In a drawing robot (100,000 a year) this cover closes a carrier that lifts by 6 mm, steadies two arm hubs and holds a circuit board. With x and y from the body's axis, y to the rear, and heights from the carrier's floor, the hubs' 6.4 mm journals stand at (±27, 5), 11.3 to 16 mm high, and push sideways with about 1.5 N; their 8.4 mm tails, 18 mm behind and 15.5 mm high, must be stopped just past 32° back and 46.5° forward, against 1.7 N. Four 4.6 mm posts, 12.8 mm high, at (±29, −11) and (±25, 22.5) take screws through the board at 18 mm; a 4 mm rod at (−25, −21), a 9 mm column at (25, −21) and 8.6 mm tubes at (±37, −19.8) need passage, 9 × 7 mm arms leave sideways at 7.3 mm, and the room is 105 mm round and 60 mm deep. A ribbon of 13 wires, 25 mm wide, crosses the front rim at x = −5 and must keep to its lane. Ribs in the shell above end the lift on the cover's rim, which must stand 18.5 mm high.

The hubs need an upper bearing, and the tails need stops, in the same plane. One ABS plate, 1.8 mm thick, gives both, except for the stop forward, which falls to the walls. Its two bosses lengthen the bearings to 4 mm, with 0.15 mm of play on the journals.

The tails stand up through arcs 9.4 mm wide. Their ends catch a tail about 1.7° past its working swing back. Forward, the arm itself first meets the front edge of its side opening, about 1.0° past its working swing. That edge serves as the stop: 33 mm from the hub, the push is only 1.7 × 18 / 33 = 0.9 N. Normal motion touches neither.

The walls are 1.6 mm thick, on an outline 103 mm round and 58 mm deep. The arms' openings run down to the lower edge. The cover therefore drops over arms that are already fitted, and the mould needs no slide. Recesses 0.8 mm deep centre it on the four posts, and bosses above them carry the board, so one screw at each post holds both. The rod, column and tubes get open holes with clearance.

Two small horns stand on the front rim, and keep the ribbon in a lane 26 mm wide.

The model, in CadQuery:

```python
"""Carrier cover. Heights count from the desk, with the carrier down: its floor, the brief's datum, is at z = 45.5."""

import math
import cadquery as cq

DRAFT = 0.6  # degrees, on bosses, ribs and bores
SIDES = (-1, 1)  # left and right, as seen from the front
SHELL_SCREWS = [(s * x, y) for x, y in ((37, -19.8), (30.5, 34.5)) for s in SIDES]  # the front pair's tubes pass through the cover
TUBE_D = 8.6
SHOULDER_X, SHOULDER_Y = 27, 5
SWING = (-32, 46.5)
RUN_PLAY = 0.15
HUB_TOP = 56.8
JOURNAL_D = 6.4
JOURNAL_TOP = 61.5
TAIL = 18
TAIL_D = 8.4
DRUM_R, DRUM_HALF, DRUM_WALL = 51.5, 29, 1.6
FLOOR_Z = 43.5
FLOOR_T = 2
LID_Z, LID_T, RIM_Z = 57.5, 1.8, 64
LID_FILLET = 0.8  # inside, where the cover's walls meet its plate
DRUM_SLOT = (-22.5, 23.5)
CARRIER_POSTS = [(s * x, y) for x, y in ((29, -11), (25, 22.5)) for s in SIDES]
RODS = [(s * 25, -21) for s in SIDES]  # the right rod guides the carrier in two bushes; the left one, in a slot, only keeps it from turning
ROD_D = 4
COLUMN_D = 9
MOTION_Z = 63.5
RIBBON_X = -5
RIBBON_WAYS = 13
HORN_H = 6
PH_PITCH = 2
SMALL = 2.2  # thread-forming screws
CLEAR = {SMALL: 2.5}
BOSS = {SMALL: 4.6}


def polar(r, angle):
    return cq.Vector(r * math.cos(math.radians(angle)), r * math.sin(math.radians(angle)), 0)


def lean(length, draft=DRAFT):
    return abs(length) * math.tan(math.radians(draft))


def shoulder(side):
    return cq.Vector(side * SHOULDER_X, SHOULDER_Y, 0)


def outward(side, swing):
    """The direction of an inner arm that is swung forward so far."""
    return -swing if side > 0 else 180 + swing


def post(d, at, tip, root, draft=DRAFT):
    """A round boss or core pin along z, d across at its tip and wider toward its root."""
    start = cq.Vector(at) + cq.Vector(0, 0, tip)
    way = cq.Vector(0, 0, 1 if root > tip else -1)
    length = abs(root - tip)
    if not draft:
        return cq.Solid.makeCylinder(d / 2, length, start, way)
    return cq.Solid.makeCone(d / 2, d / 2 + lean(length, draft), length, start, way)


def slab(length, width, tip, root, draft=DRAFT):
    """A rib along z, length x width at its tip."""
    x, y, z = tip
    high = z - root
    return (
        cq.Workplane("XY", origin=(x, y, root))
        .rect(length + 2 * lean(high, draft), width + 2 * lean(high, draft))
        .extrude(high, taper=draft)
    )


def drum(inset, wide_at, narrow_at, draft=1, edge=0.0):
    """The carrier's outline, so far inside its edge, drafted between two heights; edge rounds its narrow end and its corners."""
    r, half = DRUM_R - inset, DRUM_HALF - inset
    x = math.sqrt(r**2 - half**2)
    way = 1 if narrow_at > wide_at else -1
    body = (
        cq.Workplane(cq.Plane(origin=(0, 0, wide_at), xDir=(1, 0, 0), normal=(0, 0, way)))
        .moveTo(-x, -half)
        .lineTo(x, -half)
        .threePointArc((r, 0), (x, half))
        .lineTo(-x, half)
        .threePointArc((-r, 0), (-x, -half))
        .close()
        .extrude(abs(narrow_at - wide_at), taper=draft)
    )
    if edge:
        body = body.edges().filter(lambda e: abs(e.Center().z - wide_at) > 0.1).fillet(edge)
    return body


def tube_ways():
    """The ways for the two front screw tubes."""
    return [post(TUBE_D + 2.2, at, FLOOR_Z - 1, RIM_Z, 0) for at in SHELL_SCREWS[:2]]


def drum_slots():
    y0, y1 = DRUM_SLOT
    spread = lean(LID_Z - FLOOR_Z)
    return (
        cq.Workplane("YZ", origin=(-60, 0, 0))
        .polyline([(y0 - spread, FLOOR_Z), (y1 + spread, FLOOR_Z), (y1, LID_Z), (y0, LID_Z)])
        .close()
        .extrude(120)
        .edges("|X and >Z")
        .fillet(1)
    )


def tail_slot(side, top):
    """The arc in the plate that an arm's tail swings in."""
    half = (TAIL_D + 1) / 2
    outer, inner = (
        [shoulder(side) - polar(r, outward(side, swing)) for swing in (SWING[0], 0, SWING[1])]
        for r in (TAIL + half, TAIL - half)
    )
    return (
        cq.Workplane("XY", origin=(0, 0, top))
        .moveTo(outer[0].x, outer[0].y)
        .threePointArc(outer[1], outer[2])
        .tangentArcPoint(inner[2], relative=False)
        .threePointArc(inner[1], inner[0])
        .tangentArcPoint(outer[0], relative=False)
        .close()
        .extrude(-LID_T)
    )


def make_carrier_cover():
    """The black hood that shows round the arms. It holds the hubs' upper journals and the motion board. The arms' tails stand up through two arcs, whose ends stop the swing back; the front edges of the side openings stop the swing forward."""
    foot_z, top = FLOOR_Z + FLOOR_T, LID_Z + LID_T
    cover = (
        drum(0, top, foot_z)
        .union(drum(0, top, RIM_Z))
        .cut(drum(DRUM_WALL, foot_z - 1, LID_Z, edge=LID_FILLET))
        .cut(drum(DRUM_WALL - 0.1, RIM_Z + 1, top, edge=LID_FILLET))
        .cut(drum_slots())
    )
    for s in SIDES:
        cover = (
            cover.union(post(JOURNAL_D + 3.2, shoulder(s), JOURNAL_TOP, top))
            .cut(post(JOURNAL_D + RUN_PLAY - 2 * lean(JOURNAL_TOP - HUB_TOP), shoulder(s), JOURNAL_TOP, LID_Z - 1))
            .cut(post(JOURNAL_D, shoulder(s), LID_Z + 0.45, LID_Z - 0.1, 45))
        )
    for at in CARRIER_POSTS:
        cover = (
            cover.union(post(BOSS[SMALL] + 0.8, at, MOTION_Z, top))
            .cut(post(CLEAR[SMALL], at, LID_Z, MOTION_Z + 1))
            .cut(post(BOSS[SMALL] + 0.2, at, LID_Z + 0.8, LID_Z - 0.1, 10))
        )
    for s in SIDES:
        cover = cover.cut(tail_slot(s, top))
    for way in (
        post(ROD_D + 1.6, RODS[0], LID_Z - 1, RIM_Z, 0),
        post(COLUMN_D + 0.6, RODS[1], LID_Z - 1, RIM_Z, 0),
        *tube_ways(),
    ):
        cover = cover.cut(way)
    for s in SIDES:  # two horns on the rim keep the ribbon in its lane
        x = RIBBON_X + s * (PH_PITCH * RIBBON_WAYS / 2 + 1.2)
        cover = cover.union(slab(2, 1.2, (x, DRUM_WALL / 2 - DRUM_HALF, RIM_Z + HORN_H), RIM_Z - 0.5))
    return cover


result = make_carrier_cover()
```
